- The end plate in front of a rail car's wheel. It carries the car's end buffer and a plastic shoe that wipes the rail.
- Datum: the rail's top and centre line.
- It is fixed to the ends of two upright 20 mm plates, centred 142 and 262 mm inboard, which reach from 40 to 240 mm above the rail.
- Buffer: M16 stud, 25 mm long, on the rail's centre line, 140 mm up.
- Shoe: two M8 screws, 60 mm apart across the rail, 40 mm up.
- The wheel behind is 96 mm wide over its flanges.
- Load: 8.5 t at 0.44 m/s into two buffers that give 30 mm, so about 27 kN at the peak on each.
- The part must clear the rail. 80 a year.

The buffer sits outboard of both supports, so its blow bends this plate. From the nearer support's face the lever is 132 mm: 27 kN x 0.132 = 3.6 kN m. Over the 200 mm that the supports hold, a 25 mm plate has 20,800 mm³ and sees about 171 MPa. At 20 mm it would be 267 MPa, so I take 25 mm in S355.

That thickness also gives the M16 stud its full 25 mm of thread, with no nut to reach behind. The two M8 holes are tapped as well.

The plate is laser cut, 360 x 228 mm, and drilled and tapped in a jig before welding. It covers both supports and reaches 75 mm past the rail's centre, so it covers the wheel's full width. Its lower edge clears the rail by 12 mm.

The part in build123d (millimetres):

```python
"""Sweeper. The origin is the middle of its top edge, 240 above the rail's top and 105 inboard of the rail's centre line; x points outboard, y up."""

import functools
from collections import namedtuple
from build123d import *

Tube = namedtuple("Tube", "w h wall")  # hollow section, outside corners of twice the wall
Flat = namedtuple("Flat", "w h t")
SIDES = (-1, 1)
DECK_Z = 3200
LEG_Y = 1250
RAIL = (60, 50)
RAIL_Z = DECK_Z + RAIL[1]
WHEEL_D = 280
AXLE_Z = RAIL_Z + WHEEL_D / 2
CAR_BEAM = Tube(160, 200, 8)
CAR_TOP = AXLE_Z + CAR_BEAM.h / 2
SWEEPER, SWEEPER_Y = Flat(360, 228, 25), 1145
RAIL_SHOE_Z = RAIL_Z + 40
RAIL_SHOE_BOLTS = 60
S355 = "structural steel S355"
GREY = "#a4a8aa paint"
HANGING = (Align.CENTER, Align.MAX)
PIECES = {}


def listed(**entry):
    """Enters the piece that a make_ function builds in the parts list."""
    def enter(make):
        cached, folder = functools.cache(make), make.__name__.removeprefix("make_")
        cached.piece = folder.replace("_", " ").capitalize()
        PIECES[cached.piece] = entry if "bought" in entry else {"folder": folder, **entry}
        return cached
    return enter


def made(material, finish, **more):
    return listed(material=material, finish=finish, **more)


def plate(size, *bores, align=Align.CENTER, corner=0):
    """A rectangle with holes; each of bores is a diameter and its places."""
    with BuildPart() as sheet:
        with BuildSketch() as outline:
            Rectangle(size.w, size.h, align=align)
            if corner:
                fillet(outline.vertices(), corner)
            for d, points in bores:
                with Locations(*points):
                    Circle(d / 2, mode=Mode.SUBTRACT)
        extrude(amount=size.t)
    return sheet.part


@made(S355, GREY)
def make_sweeper():
    rail = LEG_Y - SWEEPER_Y
    return plate(SWEEPER, (16, [(rail, AXLE_Z - CAR_TOP)]), (8, [(rail + side * RAIL_SHOE_BOLTS / 2, RAIL_SHOE_Z - CAR_TOP) for side in SIDES]), align=HANGING)


result = make_sweeper()
```
